A round locket, 18 mm across, opens like a book. This part is the outer cover of its back half and gives it depth for a picture. Datum: body centre in the seam plane, z into this half, hinge toward −y.

- Sits on a flat ring of 9 mm outer radius, whose inner face is at z = 0.4. Four pegs, 1.35 mm across, stand 0.24 mm above that face at radius 7.575, on the diagonals. They are to centre the part.
- At the hinge it lies on a strip whose face starts at y = −6.9, z = 0.4 and rises 30 degrees toward the hinge.
- A 0.9 mm pin at y = 7.6 reaches z = 0.78 and should bear on the inside.
- Behind the ring go a film, 13.7 × 0.125 mm, and a 1 mm foam disc that must be squeezed at its edge.
- The ring's thumbnail notch runs on into this part: a flat from y = 8.4 at z = 0, leaning outward at 50 degrees to the seam.
- Height at most 3.25 mm from the seam.
- Torch soldered; worn on skin, no nickel, silver look. 20,000 a year.

The part needs depth, a smooth outside and a flat foot to solder, at 20,000 a year. That suits a pressing: 0.4 mm brass C260, domed in one stroke, trimmed, and silver plated after soldering.

The crown radius is 22 mm and the edge radius 2 mm, which is 1.6 mm inside, or four thicknesses. The edge meets the ring at 60 degrees, so nothing is undercut and the punch lifts straight out. The top stands 2.77 mm from the seam, within the 3.25 allowed.

The inside does the locating. Its wall clears the tops of the pegs by about 0.03 mm, and meets the catch pin's foot within about 0.02 mm. At the rim of the foam it leaves 0.73 mm for a 1 mm disc, a squeeze of about a quarter.

Toward the hinge the dome is cut on the 30 degree plane, to lie flat on the strip. Opposite, the nail notch takes off a corner up to 0.58 mm above the seam.

CAD program (FreeCAD, mm):

```python
"""Back shell."""

from math import acos, asin, cos, degrees, radians, sin

import FreeCAD as App
import Part
from FreeCAD import Vector

SHEET = 0.4
BODY_R = 9
CROWN_R = 22
EDGE_R = 2
EDGE_SLOPE = 60
NAIL_DEPTH, NAIL_SLOPE = 0.6, 50  # thumbnail notch, filed through the back's rim and shell
CROWN_SLOPE = degrees(asin((BODY_R - EDGE_R * sin(radians(EDGE_SLOPE))) / (CROWN_R - EDGE_R)))
HALF_H = SHEET + EDGE_R * (1 - cos(radians(EDGE_SLOPE))) + (CROWN_R - EDGE_R) * (1 - cos(radians(CROWN_SLOPE)))
TOE_Y, WEDGE = -6.9, 30  # the slope under the shell starts there


def arc_point(x, z, radius, slope):
    """The point of an arc about (x, z) where it falls at the given slope."""
    return Vector(x + radius * sin(radians(slope)), 0, z + radius * cos(radians(slope)))


def dome(inset=0):
    """The solid under a shell's outside, or under a face inset from it, down to the floor."""
    crown = (0, HALF_H - CROWN_R, CROWN_R - inset)
    edge_drop = EDGE_R * cos(radians(EDGE_SLOPE))
    edge = (BODY_R - EDGE_R * sin(radians(EDGE_SLOPE)), SHEET - edge_drop, EDGE_R - inset)
    floor_slope = degrees(acos(edge_drop / (EDGE_R - inset)))
    top = Vector(0, 0, HALF_H - inset)
    shoulder = arc_point(*crown, CROWN_SLOPE)
    rim = arc_point(*edge, floor_slope)
    centre = Vector(0, 0, SHEET)
    profile = Part.Wire([
        Part.Arc(top, arc_point(*crown, CROWN_SLOPE / 2), shoulder).toShape(),
        Part.Arc(shoulder, arc_point(*edge, (CROWN_SLOPE + floor_slope) / 2), rim).toShape(),
        Part.LineSegment(rim, centre).toShape(),
        Part.LineSegment(centre, top).toShape(),
    ])
    return Part.Face(profile).revolve(Vector(0, 0, 0), Vector(0, 0, 1), 360)


# the face by which a shell lies on its bearer
wedge = Part.makeBox(40, 40, 10, Vector(-20, -20, -10))
wedge.Placement = App.Placement(Vector(0, TOE_Y, SHEET), App.Rotation(Vector(1, 0, 0), -WEDGE))

nail = Part.makeBox(40, 40, 10, Vector(-20, -20, -10))
nail.Placement = App.Placement(Vector(0, BODY_R - NAIL_DEPTH, 0), App.Rotation(Vector(1, 0, 0), NAIL_SLOPE))

result = dome().cut(dome(SHEET)).cut(wedge).cut(nail)
Part.show(result)
```
